- Job: hold a robot joint's output bearing and tie the joint to the robot's fixed link. Lengths run forward from the rear joint face; angles run from the top, counter-clockwise seen from behind.
- Motor housing, behind: 62.5 mm across, with a 51.59 mm spigot entering 3 mm. It has M3 threads on a 56 mm circle at 30°, 120°, 210° and 300°, and a 2.5 mm dowel on a 57 mm circle at 75°, standing 6 mm proud.
- Bearing: crossed roller, 41 mm outside, 8 wide, front face at 17.
- Gear screws: heads reach 49.5 mm across, from 3 to 6.
- Output: a turning 28 mm neck leaves forwards; its flange starts at 22. Grease must stay in.
- Fixed link: slides on from the rear over a 63 mm pilot; edge at 17.5, twelve radial M2.5 screws at 10, from 20°.
- Loads: 19 N m; 500 N along the axis, 23 mm off it; 1,000 N sideways at 24.5.
- Up to 66 °C; 1,000 a year.

The bearing must run true to the motor housing, so its seat and the 51.6 mm spigot socket are turned in one chucking from 6061-T6 bar.

- The bearing seat is 40.97 mm, 0.03 tight. At 66 °C aluminium outgrows steel by about 0.02 mm over this diameter, so at nominal sizes the ring stays tight. With the seat 0.008 mm large and the ring 0.011 mm small, it is about 0.01 mm loose when hot, and nothing stops it behind. So it also goes in with retaining compound, kept out of its oil groove: at 5 MPa the bond holds 3.1 kN, and the 500 N pull with its 11.5 N m of tilt asks 500 + 4 × 11,500 / 41 = 1,600 N.
- A 2 mm front wall stops the ring. Its 28.4 mm bore leaves 0.2 mm round the neck, which holds back grease.
- Behind the bearing, a 50 mm bore clears the gear screws' heads by 0.25 mm a side.
- A 66 mm lip, 1.5 thick, stops the fixed link. The 63 mm pilot falls to 62.5 by a 45° step, which leads the link on.
- The M3 heads sink 0.3 mm below the front face, clear of the turning flange. The 51.6 mm socket leaves 0.6 mm of wall beside their holes.
- The dowel's slot is longer along the radius: the spigot centres, and the dowel only clocks.

CAD program (OpenSCAD, mm):

```openscad
// Front housing. z = 0 is its front face, and z runs back to the rear joint face at 19; x points to the top.

$fn = 96;
TURNED_FN = 360;
eps = 0.01;

SHRINK = 0.03;  // of the roller bearing's outer ring, which at nominal sizes stays tight in its aluminium seat when the joint is hot
END_PLAY = 0.1;  // before a spigot's end, so that the joint faces seat
EDGE = 0.2;  // broken edge
LEAD = 0.3;  // lead-in of a seat
DRILL_POINT = 118;
PITCH = 0.45;  // M2.5
CLEARANCE = 3.2;  // M3
COUNTERBORE = 5.8;  // M3 cap screw
DOWEL_L = 10;
DOWEL_PCD = 57;
FRONT_DOWEL = [75];
FRONT_DOWEL_IN = 4;
DOWEL_ROOM = DOWEL_L - FRONT_DOWEL_IN + 0.5;  // depth of the front housing's slot
DOWEL_SLOT_L = 2.8;  // along the radius: the spigot centres, and the dowel only clocks
DOWEL_SLOT_W = 2.56;
ROLLER_OD = 41;
ROLLER_W = 8;
SPLINE_OD = 50;
BODY_D = 62.5;
FRONT_L = 19;
LIP_D = 66;
LIP_T = 1.5;
MOUNT_D = 63;
MOUNT_END = 16.5;
MOUNT_LEAD = (MOUNT_D - BODY_D) / 2;  // the pilot's step leads the fixed link on
FRONT_WALL = 2;
GAP_SEAL_D = 28.4;
RELIEF_D = 33;
RELIEF_DEPTH = 0.3;
SPIGOT_L = 3;
SPIGOT_D = 51.6;  // leaves a wall beside the long screws
LONG_PCD = 56;
LONG_SCREWS = spaced(4, 30);
LONG_SEAT = 3.3;
MOUNT_M = 2.5;  // radial screws of the fixed link
MOUNT_AT = 9;
MOUNT_HOLES = spaced(12, 20);
MOUNT_THREAD = 4;
MOUNT_DEPTH = 5;

// Corners of the turned outlines: diameter, z and, where there is one, the chamfer's size
FRONT_OUTSIDE = [
    [LIP_D, 0, EDGE], [LIP_D, LIP_T, EDGE], [MOUNT_D, LIP_T],
    [MOUNT_D, MOUNT_END - MOUNT_LEAD], [BODY_D, MOUNT_END], [BODY_D, FRONT_L, EDGE]
];
FRONT_INSIDE = [
    [GAP_SEAL_D, 0, LEAD], [GAP_SEAL_D, FRONT_WALL - RELIEF_DEPTH],
    [RELIEF_D, FRONT_WALL - RELIEF_DEPTH], [RELIEF_D, FRONT_WALL],
    [ROLLER_OD - SHRINK, FRONT_WALL], [ROLLER_OD - SHRINK, FRONT_WALL + ROLLER_W, LEAD],  // seat of the crossed roller bearing
    [SPLINE_OD, FRONT_WALL + ROLLER_W], [SPLINE_OD, FRONT_L - SPIGOT_L - END_PLAY],
    [SPIGOT_D, FRONT_L - SPIGOT_L - END_PLAY], [SPIGOT_D, FRONT_L, LEAD]
];

function spaced(count, first = 0) = [for (k = [0 : count - 1]) first + k * 360 / count];

function point_depth(d) = d / 2 / tan(DRILL_POINT / 2);

function reversed(list) = [for (i = [len(list) - 1 : -1 : 0]) list[i]];

function at(corner) = [corner[0] / 2, corner[1]];

// The point at a distance from p towards q
function towards(p, q, distance) = p + (q - p) * distance / norm(q - p);

// Half the section of a turned piece, between its two outlines.
module section(outside, inside) {
    corners = concat(outside, reversed(inside));
    n = len(corners);
    polygon([
        for (i = [0 : n - 1])
            let (
                c = corners[i],
                p = at(c),
                before = at(corners[(i + n - 1) % n]),
                after = at(corners[(i + 1) % n])
            )
            each len(c) == 3
                ? [towards(p, before, c[2]), towards(p, after, c[2])]
                : [p]
    ]);
}

// Places at a height z, on a pitch circle.
module around(z, pcd, angles) {
    for (a = angles)
        rotate([0, 0, a])
            translate([pcd / 2, 0, z])
                children();
}

// Counterbored through hole, from the front face.
module long_screw_hole() {
    translate([0, 0, -eps]) {
        cylinder(d = CLEARANCE, h = FRONT_L + 2 * eps);
        cylinder(d = COUNTERBORE, h = LONG_SEAT + eps);
    }
}

// Blind tapped hole: the thread at its major diameter, and the tap drill's hole beyond it, which ends in the drill's point.
module tapped(m, pitch, thread, depth) {
    drill = m - pitch;
    rotate_extrude()
        polygon([
            [0, -depth - point_depth(drill)],
            [drill / 2, -depth],
            [drill / 2, -thread],
            [m / 2, -thread],
            [m / 2, eps],
            [0, eps]
        ]);
}

// The outline of a dowel's slot.
module dowel_slot() {
    hull()
        for (side = [-1, 1])
            translate([side * (DOWEL_SLOT_L - DOWEL_SLOT_W) / 2, 0])
                circle(d = DOWEL_SLOT_W);
}

difference() {
    rotate_extrude($fn = TURNED_FN)
        section(FRONT_OUTSIDE, FRONT_INSIDE);

    around(0, LONG_PCD, LONG_SCREWS)
        long_screw_hole();

    around(MOUNT_AT, MOUNT_D, MOUNT_HOLES)
        rotate([0, 90, 0])
            tapped(MOUNT_M, PITCH, MOUNT_THREAD, MOUNT_DEPTH);

    around(FRONT_L - DOWEL_ROOM, DOWEL_PCD, FRONT_DOWEL)
        linear_extrude(DOWEL_ROOM + eps)
            dowel_slot();
}
```
